- Floor of a 66 kg benchtop robot; ties its frame together and carries its electrics. 300 a year.
- Datum: machine centre, x right, y rear. Room: x ±266, y -304 to 348.
- Rubber feet, M8 studs: x ±195, y -205 and 285.
- Aluminium frame members on top: M6 screws at x ±66 and ±233, y -240, -60, 120, 300; 6 mm dowels at x -233, 66, 233, y -200 and 260.
- Panels below: M4, x ±100 and ±240, y -291 and 336.
- Drivers: M4, x -204 and -92, y 20 to 212 by 48.
- Circuit board: M3, 130 x 90 about (-148, -140).
- Supply, screwed from below: M4, 50 x 150 about (150, 10).
- Relay, filter, fuse strips and earths: M4, per wiring layout.
- A 57 mm motor at (0, -230), its socket 5 mm further back, must leave downwards.
- A 60 mm fan at x -199 reaches forward, with its screws, to y 326 at plate level, and draws air from below.

Everything stands on this plate, so I want one flat piece that takes threads. It is S235, 8 mm thick, laser-cut, then drilled and tapped, and zinc plated. The thickness gives the M6 frame screws 1.3 diameters of thread and the M8 feet one, so no nuts are needed underneath. The outline is 531 x 646 mm, which leaves 0.5 mm at each side and 3 mm at front and rear.

The dowel holes are 5.98 mm, so that the dowels press in here and locate the frame above. Supply holes are clear, because its screws come from below.

The motor leaves through a 66 x 74 mm opening, with at least 4.5 mm round its body and socket, and four M4 threads take a hatch. A notch 64 mm wide clears the fan. Six slots of 8 x 60 mm at the front right let air in, diagonally opposite the fan, so it crosses the electrics.

The model, in CadQuery:

```python
"""Frame plate."""

import cadquery as cq

CLEAR = {3: 3.4, 4: 4.5, 5: 5.5, 6: 6.6}
DOWEL_FIT = 0.02
BASE_X = 272
DECK_Y = (-268, 328)
REAR_Y = 350
CHEEK_T = 6
PLATE_T, PLATE_Y = 8, (-301, 345)
FOOT_SPOTS = [(x, y) for x in (-195, 195) for y in (-205, 285)]
RAIL_BOLT_X, BED_BOLT_X, BOLT_Y = 233, 66, (-240, -60, 120, 300)
FRAME_DOWEL_Y = (-200, 260)
HATCH = (66, 74)
HATCH_SCREWS = (76, 60)
PANEL_BOLT_X, PANEL_BOLT_Y = (-240, -100, 100, 240), (-291, 336)
FAN_AT = (-199, 66)
FAN = 60
DRIVER_X, DRIVER_Y, DRIVER_PITCH = -148, [20 + 48 * k for k in range(5)], 112
BOARD_AT = (-148, -140)
BOARD_HOLES = (130, 90)
SUPPLY_AT, SUPPLY_HOLES = (150, 10), (50, 150)
RELAY_AT, FILTER_AT, UNIT_PITCH = (130, -160), (180, 235), 66
STRIP_AT = (130, 165)
SWITCHED_AT = (140, -120)
EARTH_AT, VENT_X, VENT_Y = (160, 300), [90 + 16 * k for k in range(6)], -235
BONDS = {"nose": ((212, -250), -90), "rear": ((150, 318), 0), "right": ((195, 140), 0), "left": ((-195, -222), 180)}  # each panel's earth screw, and its lug's heading
Y_DRIVE = dict(motor=230)


def grid(w, h, x=0, y=0):
    return [(x + i * w / 2, y + j * h / 2) for i in (-1, 1) for j in (-1, 1)]


def rectangle(xs, ys, radius):
    """A block as thick as the plate, with rounded corners."""
    return (
        cq.Workplane("XY")
        .box(xs[1] - xs[0], ys[1] - ys[0], PLATE_T, centered=False)
        .edges("|Z")
        .fillet(radius)
        .translate((xs[0], ys[0], 0))
    )


def about(size, middle=0):
    return middle - size / 2, middle + size / 2


def unit_spots(at, pitch=UNIT_PITCH):
    return [(at[0] + side * pitch / 2, at[1]) for side in (-1, 1)]


DRIVER_SPOTS = [at for y in DRIVER_Y for at in unit_spots((DRIVER_X, y), DRIVER_PITCH)]
UNIT_SPOTS = [at for unit in (RELAY_AT, FILTER_AT, STRIP_AT, SWITCHED_AT) for at in unit_spots(unit)]
PANEL_BOLTS = [[(x, y) for x in PANEL_BOLT_X] for y in PANEL_BOLT_Y]
FRAME_DOWELS = [(x, y) for x in (-RAIL_BOLT_X, BED_BOLT_X, RAIL_BOLT_X) for y in FRAME_DOWEL_Y]
HATCH_Y = 3 - Y_DRIVE["motor"]  # the motor's socket looks to the rear

edge = BASE_X - CHEEK_T - 0.5
plate = (
    rectangle((-edge, edge), PLATE_Y, 3)
    .cut(rectangle(about(FAN + 4, FAN_AT[0]), (DECK_Y[1] - 6, REAR_Y + 10), 4))
    .cut(rectangle(about(HATCH[0]), about(HATCH[1], HATCH_Y), 4))
    .faces(">Z")
    .workplane(origin=(0, 0, PLATE_T))
    .pushPoints([(x, VENT_Y) for x in VENT_X])
    .slot2D(60, 8, 90)
    .cutThruAll()
    .pushPoints(grid(*HATCH_SCREWS, 0, HATCH_Y))
    .hole(4)
    .pushPoints(FRAME_DOWELS)
    .hole(6 - DOWEL_FIT)
    .pushPoints(FOOT_SPOTS)
    .hole(8)
    .pushPoints([(side * x, y) for side in (-1, 1) for x in (RAIL_BOLT_X, BED_BOLT_X) for y in BOLT_Y])
    .hole(6)
    .pushPoints([*PANEL_BOLTS[0], *PANEL_BOLTS[1], *DRIVER_SPOTS, *UNIT_SPOTS, EARTH_AT, *[at for at, _ in BONDS.values()]])
    .hole(4)
    .pushPoints(grid(*BOARD_HOLES, *BOARD_AT))
    .hole(3)
    .pushPoints(grid(*SUPPLY_HOLES, *SUPPLY_AT))
    .hole(CLEAR[4])
)

result = plate
```
